Torque must get from a drive shaft into a rover's wheel, and the wheel's outer bearing must be kept in its hub. One part does both; twelve are needed a year.

Datum: outer face of the wheel's centre ring, distances outward, mm.

- Ring: 64 across, six M3 screws on a 51 circle, which clamp this part, wheel and hub.
- Hub bore 41.98, ending at −0.3. The bearing's outer ring, 42 across, has its face at −4; a sideways shove presses it with 100 N.
- A circlip on the fixed axle, 38.6 across its lugs, lies from −4 to −2.5 and must not be touched; nor must the axle's end, 30 across, at 0.
- Drive shaft: a 25 disc that seats at 0.6, with an 8 shank reaching to 11.5.
- A split bush grips the shank: taper 5° a side, 16 across at height 11, flange 29, five M3 screws on a 22.6 circle.
- Torque: 7 N m. Sand.

Nearly every surface is round and has to run true to one axis, so the plate is turned, in 6061, then drilled and anodised.

The plate proper is 60 mm across and 3.5 mm thick. Six screws at a 25.5 mm radius share the torque: 7 / 0.0255 / 6 = 46 N each, which clamping friction carries.

Toward the wheel, a 4 mm spigot enters the hub's bore and ends on the bearing's outer ring, so it takes the 100 N directly. Its inside is 39.4 mm wide, which clears the circlip's lugs by 0.4 mm and keeps off the bearing's inner ring.

Outward, a boss 30 mm across and 11 mm high holds the taper. That height gives the bush a long grip and its five screws ample thread, with 2.2 mm of metal outside each hole. A shallow recess inside, also 39.4 mm wide, seats the drive shaft's disc at 0.6 mm and keeps the turning plate 0.6 mm off the axle's end.

CAD program (build123d, mm):

```python
"""Hub plate."""

import math
from build123d import *

CLEAR = {2: 2.4, 2.5: 2.9, 3: 3.4, 4: 4.8}  # ISO 273, medium; coarse for M4
LEAD_IN = 0.4
TIGHT = 0.02
WHEEL_Y = 182
RING_TO = 59
HUB_SCREWS, HUB_SCREW_R = 6, 25.5
HUB_BEARING, HUB_BEARING_Y, SPACER_L = (30, 42, 7), 217, 6  # 6806
CLIP_Y = HUB_BEARING_Y + 2 * HUB_BEARING[2] + SPACER_L
PLATE_Y = WHEEL_Y + RING_TO
PLATE_D, PLATE_T, PLATE_BOSS_D, PLATE_BOSS_H = 60, 3.5, 30, 11
PLATE_RECESS_D, PLATE_RECESS, TAPER_D, TAPER_ANGLE = 39.4, 0.6, 16, 5
BUSH_SCREWS = 5
BUSH_SCREW_R = 11.3


def sin(a):
    return math.sin(math.radians(a))


def cos(a):
    return math.cos(math.radians(a))


def tan(a):
    return math.tan(math.radians(a))


def ring_of(r, count, start=0):
    return [(r * cos(start + 360 * k / count), r * sin(start + 360 * k / count)) for k in range(count)]


def broken(points):
    """A polygon whose corners (u, v, c) are chamfered by c."""
    out = []
    for before, p, after in zip(points[-1:] + points[:-1], points, points[1:] + points[:1]):
        if len(p) == 2:
            out.append(p)
            continue
        out += [tuple(p[i] + (q[i] - p[i]) * p[2] / math.dist(p[:2], q[:2]) for i in (0, 1)) for q in (before, after)]
    return out


def lathe_section(profile):
    with BuildSketch(Plane.XZ) as section:
        Polygon(*broken(profile), align=None)
    return section.sketch


def bore(places, d, depth, start=0.0):
    """Round holes that go down the z axis of each place."""
    with Locations(*[place * Pos(0, 0, -start) for place in places]):
        Cylinder(d / 2, depth - start, align=(Align.CENTER, Align.CENTER, Align.MAX), mode=Mode.SUBTRACT)


def flat_at(points, z, down=False):
    return [Location((x, y, z), (180 * down, 0, 0)) for x, y in points]


HUB_BORE = HUB_BEARING[1] - TIGHT


def taper_r(below_boss):
    return TAPER_D / 2 - below_boss * tan(TAPER_ANGLE)


PLATE_PROFILE = [
    (PLATE_RECESS_D / 2, CLIP_Y - PLATE_Y), (HUB_BORE / 2 - 0.03, CLIP_Y - PLATE_Y, 0.3), (HUB_BORE / 2 - 0.03, 0), (PLATE_D / 2, 0),
    (PLATE_D / 2, PLATE_T, 0.6), (PLATE_BOSS_D / 2, PLATE_T), (PLATE_BOSS_D / 2, PLATE_BOSS_H, LEAD_IN), (taper_r(0), PLATE_BOSS_H),
    (taper_r(PLATE_BOSS_H - PLATE_RECESS), PLATE_RECESS), (PLATE_RECESS_D / 2, PLATE_RECESS)]
BUSH_SCREW_AT = ring_of(BUSH_SCREW_R, BUSH_SCREWS, 180 / BUSH_SCREWS)

with BuildPart() as plate:
    revolve(lathe_section(PLATE_PROFILE), axis=Axis.Z)
    bore(flat_at(ring_of(HUB_SCREW_R, HUB_SCREWS), PLATE_T), CLEAR[3], PLATE_T)
    bore(flat_at(BUSH_SCREW_AT, PLATE_BOSS_H), 3, PLATE_BOSS_H)

result = plate.part
```
